Grip and ride height for a small indoor robot, on hard floors and carpet.

- Datum: wheel axis and the wheel's middle plane.
- The rim has two seats, 47.8 mm across and 2.2 mm wide, from 9.3 to 11.5 mm either side of the middle plane. Outside each is a 51 mm lip, inside each a 50 mm rib. The lips' outer faces are 25.6 mm apart.
- It goes on by hand over the lips and must not turn on the rim.
- The axle must ride at least 31.2 mm above the floor. The wheel arch is 80 mm across.
- Load: 5 N rolling at up to 0.7 m/s; 25 N standing.
- Drive: 78 mN m at stall, either way.
- Quantity: 1,000,000 a year.

The tyre has to stretch over a lip and then hold, which calls for rubber; natural rubber is chosen. The beads' bore is 46.6 mm, 2.5% under the seat. Passing the lip stretches them by 51 / 46.6, or 9%, which hands can manage.

At 70 mm across, the axle rides at 35 mm unloaded, 3.8 mm above the limit, and the arch stays clear. Stall torque becomes 78 / 35 = 2.2 N at the floor.

The body is hollow, with 1.8 mm under the tread, which keeps it light and lets it give on bumps. Nothing fills it, so its sag under 5 N and 25 N has to be tested.

The tread has 30 pitches of six blocks, 0.9 mm high, parted by zigzag cross grooves. Four radial slides in the mould form it, and the blocks' sides along each row lean by about 12° at the shoulders to 15° further in. The warm tyre is then stripped off the core that forms the hollow.

CAD program (build123d, mm):

```python
"""Tyre. Z runs along the wheel axis from the outermost face of one sidewall; the middle plane is at z = 13."""

from copy import deepcopy
from math import pi, radians, sqrt, tan
from build123d import *

EDGE_R, ROOT_BLEND = 0.4, 0.3
TYRE_R, TYRE_WIDTH = 35, 26
TREAD_DEPTH, TREAD_PITCHES, CROSS_GROOVE, BLOCK_DRAFT = 0.9, 30, 1.4, 15
CROWN_R = 24  # the tread's curve across the tyre
SHOULDER, TREAD_EDGE = 11.6, 12.2  # from the middle plane
TREAD_ROWS = [(0.8, 3.8), (4.9, 7.5), (8.5, SHOULDER)]  # each row's edges, from the middle plane
TREAD_LEADS = [(0, 0), (4.35, -1.3), (8, -0.3), (TREAD_EDGE, 0.9)]  # a cross groove: from the middle plane, and round the tyre
SIDEWALL_CREST_R = 28.4
TYRE_WALL = 1.8
BEAD_WIDTH, BEAD_STRETCH, BEAD_HEEL_R = 2.2, 0.6, 26  # the bore is 2.5% under its seat
LINING_CREST_R, LINING_EDGE, SIDEWALL = 27.4, 10.1, 2.1
LIP_R, LIP_Z, LIP_THICK = 25.5, 0.2, 1.3
BARREL_R = 23.9


def slope(angle):
    return tan(radians(angle))


MIDDLE_Z = TYRE_WIDTH / 2
BEAD_Z = LIP_Z + LIP_THICK


def across(point):
    """The same point of a section on the other side of the wheel's middle plane."""
    return point[0], TYRE_WIDTH - point[1]


def tread_r(r, offset):
    """The radius, at that offset from the middle plane, of the layer of the tread that has radius r in the middle."""
    centre = TYRE_R - CROWN_R
    return centre + sqrt((r - centre) ** 2 - offset ** 2)


def crown_arc(r, half):
    return (tread_r(r, half), MIDDLE_Z - half), (r, MIDDLE_Z), (tread_r(r, half), MIDDLE_Z + half)


def tyre_section(filled=False):
    """The carcass, or with filled all that lies within its outer face."""
    tread = crown_arc(TYRE_R - TREAD_DEPTH, TREAD_EDGE)
    lining = crown_arc(TYRE_R - TREAD_DEPTH - TYRE_WALL, LINING_EDGE)
    bore_r, bead_top = BARREL_R - BEAD_STRETCH, BEAD_Z + BEAD_WIDTH
    with BuildSketch(Plane.XZ) as section:
        with BuildLine():
            ThreePointArc(*tread)
            for side in (tuple, across):
                TangentArc(side((SIDEWALL_CREST_R, 0)), side(tread[0]), tangent=(1, 0))
                TangentArc(side((SIDEWALL_CREST_R, 0)), side((LIP_R, LIP_Z + EDGE_R)), tangent=(-1, 0))
                Polyline(*map(side, [(LIP_R, LIP_Z + EDGE_R), (LIP_R, BEAD_Z), (bore_r, BEAD_Z)]))
                if not filled:
                    Polyline(*map(side, [(bore_r, BEAD_Z), (bore_r, bead_top), (BEAD_HEEL_R, bead_top), (LINING_CREST_R, SIDEWALL)]))
                    TangentArc(side((LINING_CREST_R, SIDEWALL)), side(lining[0]), tangent=(1, 0))
            if filled:
                Line((bore_r, BEAD_Z), across((bore_r, BEAD_Z)))
            else:
                ThreePointArc(*lining)
        make_face()
    return section.sketch


def tread_pitch():
    """The six blocks of one pitch: the rows as rings, cut to the zigzag strip between two cross grooves."""
    foot_r = TYRE_R - TREAD_DEPTH - ROOT_BLEND
    flare = (TYRE_R - foot_r) * slope(BLOCK_DRAFT)
    zigzag = [(side * offset, side * lead) for offset, lead in TREAD_LEADS for side in (1, -1)]
    left, right = [], []
    for offset, lead in sorted(set(zigzag)):
        half = pi * tread_r(foot_r, offset) / TREAD_PITCHES - CROSS_GROOVE / 2
        left.append((lead - half, MIDDLE_Z + offset))
        right.append((lead + half, MIDDLE_Z + offset))
    with BuildPart() as blocks:
        with BuildSketch(Plane.XZ):
            for near, far in TREAD_ROWS:
                for side in (1, -1):
                    top = [(tread_r(TYRE_R, offset), MIDDLE_Z + side * offset) for offset in (near, (near + far) / 2, far)]
                    feet = [(tread_r(foot_r, offset), MIDDLE_Z + side * offset) for offset in (near - flare, far + flare)]
                    with BuildLine():
                        ThreePointArc(*top)
                        Polyline(top[0], *feet, top[2])
                    make_face()
        revolve(axis=Axis.Z)
        with BuildSketch(Plane.YZ):
            Polygon(*right, *reversed(left), align=None)
        strip = extrude(amount=TYRE_R + 1, dir=(1, 0, 0), mode=Mode.PRIVATE)
        add(strip, rotation=(0, 0, 180), mode=Mode.INTERSECT)
    return blocks.part


pitch = tread_pitch()
with BuildPart() as tyre:
    revolve(tyre_section(), axis=Axis.Z)
    add([place * deepcopy(pitch) for place in PolarLocations(0, TREAD_PITCHES)])

result = tyre.part
```
